Each pole of a plug-in 125 A drawer grips a fixed copper bar, 6 thick and edge-on, by a sprung contact. Depths run rearward from the drawer's rear wall.

- Bar: its edge is 63 deep with the drawer home. The grip must lie at least 9 past it.
- At the test position the drawer is 30 out, and at least 8 of air must part contact and bar.
- Conductor: a copper palm 30 wide, with a 9 mm hole for an M8 bolt, 18 in front of the wall's face.
- The contact passes a slot 6.3 x 30.2 in a plastic flange 3 thick, and must float there sideways by at least 0.6 each way.
- Behind the flange it has a room 19 wide and 39 high.
- Six are pushed on at once by hand. With 350 N allowed and 30 N used elsewhere, each may take 53 N.
- It stays sprung when warm.
- 24,000 a year.

One piece has to be both conductor and spring, for years and while warm. Plain copper would relax, so the jaw is CuCr1Zr. At 24,000 a year it is cut and formed in a progressive die, then silvered.

Two leaves, 30 x 2, fold from one blank over a 10 mm bridge. They carry 125/120 = 1 A/mm². Their tails lie back to back, 4.1 thick, and float sideways by 1.1 each way in the slot.

The shape is that of the jaw on its bar. The knees are formed 2.5 degrees closer, about 0.8 at the contacts. A leaf's stiffness is about 3 x 130,000 x 20/60³ = 36 N/mm, so each presses with 29 N.

The lips flare at 27 degrees to a mouth of 14, which finds a bar that is off centre. With friction of 0.2, pushing on takes 2 x 29 x 0.79 = 46 N. The tips end 81 deep, so at test they stand 63 - 51 = 12 from the bar.

The model, in FreeCAD:

```python
"""Small jaw."""

import math
import FreeCAD as App
import Part
from FreeCAD import Vector

M8_CLEAR = 9
SLIP = 0.2
LEAF_WIDE, JAW_BOLT_Z, LEAF_TAIL, TAIL_GAP = 30, -18, -28, 0.1
LIGHT_LEAF = 2
JAW_BACK, JAW_CRANK, JAW_KNEE, JAW_CONTACT, JAW_TIP = 7, (4, 12), 55, 73, (7, 81)  # a leaf's outer face, and the corners of its inner face
JAW_BRIDGE, JAW_BEND, JAW_BITE = (16, 26), 2, 0.1
BAR_THICK = 6


def outline(*corners):
    """A polygon; a corner's third number is its radius."""
    points = [Vector(corner[0], corner[1], 0) for corner in corners]
    bends = []
    for i, corner in enumerate(corners):
        point = points[i]
        radius = corner[2] if len(corner) == 3 else 0
        back = (points[i - 1] - point).normalize()
        ahead = (points[(i + 1) % len(points)] - point).normalize()
        half = back.getAngle(ahead) / 2
        reach = radius / math.tan(half)
        middle = point + (back + ahead).normalize() * (radius / math.sin(half) - radius)
        bends.append((point + back * reach, middle, point + ahead * reach, radius))
    edges = []
    for i, (start, middle, end, radius) in enumerate(bends):
        edges.append(Part.LineSegment(bends[i - 1][2], start).toShape())
        if radius:
            edges.append(Part.Arc(start, middle, end).toShape())
    return Part.Face(Part.Wire(edges))


def folded(path, thick, radius):
    """The section of a bent sheet. path follows one face from corner to corner, with the metal on its left."""
    path = [Vector(x, y, 0) for x, y in path]
    ways = [(b - a).normalize() for a, b in zip(path, path[1:])]
    near, far = [], []
    for point, before, after in zip(path, ways[:1] + ways, ways + ways[-1:]):
        across = point + Vector(0, 0, 1).cross(before + after) * (thick / (1 + before.dot(after)))
        turn = before.cross(after).z
        radii = ((), ()) if abs(turn) < 1e-9 else ((radius + thick,), (radius,))[:: 1 if turn > 0 else -1]
        near.append((point.x, point.y, *radii[0]))
        far.append((across.x, across.y, *radii[1]))
    return outline(*near, *far[::-1])


def jaw(thick):
    """Two leaves, folded from one blank over a bridge, with their tails back to back. They are drawn as they stand on the bar; the knees are formed 2.5 degrees closer."""
    inner, tail, crown = JAW_BACK - thick, TAIL_GAP / 2, LEAF_WIDE / 2 + SLIP / 2 + JAW_BEND + thick
    mouth = [JAW_TIP, (BAR_THICK / 2 - JAW_BITE, JAW_CONTACT), (inner, JAW_KNEE)]
    section = folded([*mouth, (inner, JAW_CRANK[1]), (tail, JAW_CRANK[0]), (tail, LEAF_TAIL)], thick, JAW_BEND)
    section.Placement = App.Placement(Vector(0, -LEAF_WIDE / 2, 0), App.Rotation(Vector(1, 0, 0), 90))
    leaf = section.extrude(Vector(0, LEAF_WIDE, 0))
    other = leaf.mirror(Vector(0, 0, 0), Vector(1, 0, 0))

    section = folded([(JAW_BACK, 0), (JAW_BACK, crown), (-JAW_BACK, crown), (-JAW_BACK, 0)], thick, JAW_BEND)
    section.translate(Vector(0, 0, JAW_BRIDGE[0]))
    bridge = section.extrude(Vector(0, 0, JAW_BRIDGE[1] - JAW_BRIDGE[0]))

    hole = Part.makeCylinder(M8_CLEAR / 2, 2 * JAW_BACK, Vector(-JAW_BACK, 0, JAW_BOLT_Z), Vector(1, 0, 0))
    return bridge.multiFuse([leaf, other]).cut(hole).removeSplitter()


result = jaw(LIGHT_LEAF)
Part.show(result)
```
